Two cross walls, one front and one rear, hold a small arm turret square. Make them the same piece. Measure across from the turret's middle (left positive) and up from the underside of its floor.
- Side plates 3 mm thick, inner faces at ±24. Slots 3.2 x 4.7 mm, centred 2.25 and 17.55 up; a 3.3 mm hole at 9.8 up for an M3 x 12 screw from outside.
- An inner bracket, 3 mm thick, centred at +4.6, ends in a tab 8 mm high, centred 9.8 up.
- At its lowest, the upper arm's underside comes to 19.9 up at the front wall, from -13.8 to +9.15 across.
- Three flat servo leads run down the rear wall near -6 and must be held there.
- The bracket brings up to 7 N when the elbow servo stalls.

Two a year, used indoors.

Each wall needs a screwed joint at both ends, but its edge is only as thick as the sheet. In 3 mm acrylic, cut by laser, an edge thread would split the piece. So each end has a T-slot: 3.3 mm wide and 10 mm deep for the screw, with a pocket 3.5 mm in that traps an M3 nut. The screw reaches 9 mm in. Its torque has to stay low, about 0.05 N m, to spare the slot's lips.

The body is 48 mm wide and 19.8 high, with 4.5 mm tabs at top and bottom of each end to carry the shear. With a straight top edge the upper arm would pass only 0.1 mm above it. A dip 2.5 mm deep and 29 mm wide gives it 2.6 mm.

A slot of 3.2 x 8.2 mm takes the bracket's tab. Two small slots, 7 mm apart round -6, let a cable tie hold the leads. The front wall has them too, unused, so that one drawing serves both.

CAD program (build123d, mm):

```python
"""Strut: x runs left from the turret's middle, y up from the ground; the underside of the turret's floor is at y = FLOOR_Z = 107.2."""

from build123d import *

SHEET = 3  # acrylic, for the chassis and the arm
CLEAR = 3.3
FIT = 0.2  # play of a tab in its slot
PLAY = 0.05  # on each face of a link: its screw is run home and eased back a fifth of a turn
LAYER = SHEET + PLAY
NUT_FLATS = 5.5
NUT_HIGH = 2.4
NUT_DEPTH, SCREW_WAY = 3.5, 10  # from a plate's edge to its trapped nut, and to the end of the screw's slot
TYRE_D = 65
MOTOR_HIGH = 22
AXLE_Z = TYRE_D / 2
POST_HIGH = 30
LOWER_Z = AXLE_Z + MOTOR_HIGH / 2
UPPER_Z = LOWER_Z + SHEET + POST_HIGH
SPLINE_TOP = 11.7
HORN_THICK = 1.5
HORN_TOP = SPLINE_TOP + HORN_THICK
PLATFORM_SCREW_LONG = 25
PLATFORM_Z = UPPER_Z + PLATFORM_SCREW_LONG - SHEET
TURRET_HALF = 24  # to the inner face of a side plate
STRUT_TOP, STRUT_TAB, STRUT_SCREW_Z = 127, 4.5, 117
STRUT_DIP = 2.5  # in the top edge, where the upper arm comes down
BRACKET_TAB_Z = 117
BRACKET_TAB = 8
TIE_V = -6
TIE_SPAN = 7
TIE_WAY = (2.2, 3)
FLOOR_Z = PLATFORM_Z + SPLINE_TOP - SHEET
V_CRANK = TURRET_HALF + 2 * SHEET - SPLINE_TOP
V_ELBOW_ROD = V_CRANK - LAYER
V_LEFT_FOREARM = V_ELBOW_ROD - LAYER
V_LEFT_LEVER = V_LEFT_FOREARM - LAYER
V_BRACKET = V_LEFT_LEVER - LAYER
V_RIGHT_LEVER = HORN_TOP - TURRET_HALF
WEB_W = V_LEFT_LEVER - SHEET - V_RIGHT_LEVER
GRIP_W = WEB_W + 2 * SHEET
V_GRIP = V_LEFT_LEVER - GRIP_W / 2


def slots(length, width, *points):
    """Slots for tabs of this size."""
    with Locations(*points):
        Rectangle(length + FIT, width + FIT, mode=Mode.SUBTRACT)


def nut_trap(edge, inward):
    """A T-slot that runs in from a point of the edge, for an M3 x 12 screw and its nut."""
    with Locations(Location(edge, inward)):
        Rectangle(SCREW_WAY, CLEAR, align=(Align.MIN, Align.CENTER), mode=Mode.SUBTRACT)
        with Locations((NUT_DEPTH, 0)):
            Rectangle(NUT_HIGH + FIT, NUT_FLATS + FIT, align=(Align.MIN, Align.CENTER), mode=Mode.SUBTRACT)


def tie_slots(at, angle=0):
    with Locations(Location(at, angle)):
        with GridLocations(TIE_SPAN, 1, 2, 1):
            Rectangle(*TIE_WAY, mode=Mode.SUBTRACT)


STRUT_TABS_Z = (FLOOR_Z + STRUT_TAB / 2, STRUT_TOP - STRUT_TAB / 2)

with BuildPart() as strut:
    with BuildSketch():
        with Locations((0, FLOOR_Z)):
            Rectangle(2 * TURRET_HALF, STRUT_TOP - FLOOR_Z, align=(Align.CENTER, Align.MIN))
        with Locations(*[(0, z) for z in STRUT_TABS_Z]):
            Rectangle(2 * (TURRET_HALF + SHEET), STRUT_TAB)
        with Locations((V_GRIP, STRUT_TOP)):
            RectangleRounded(GRIP_W + 2 * SHEET, 2 * STRUT_DIP, 1.5, mode=Mode.SUBTRACT)
        nut_trap((-TURRET_HALF, STRUT_SCREW_Z), 0)
        nut_trap((TURRET_HALF, STRUT_SCREW_Z), 180)
        slots(SHEET, BRACKET_TAB, (V_BRACKET - SHEET / 2, BRACKET_TAB_Z))
        tie_slots((TIE_V, STRUT_SCREW_Z))
    extrude(amount=SHEET)

result = strut.part
```
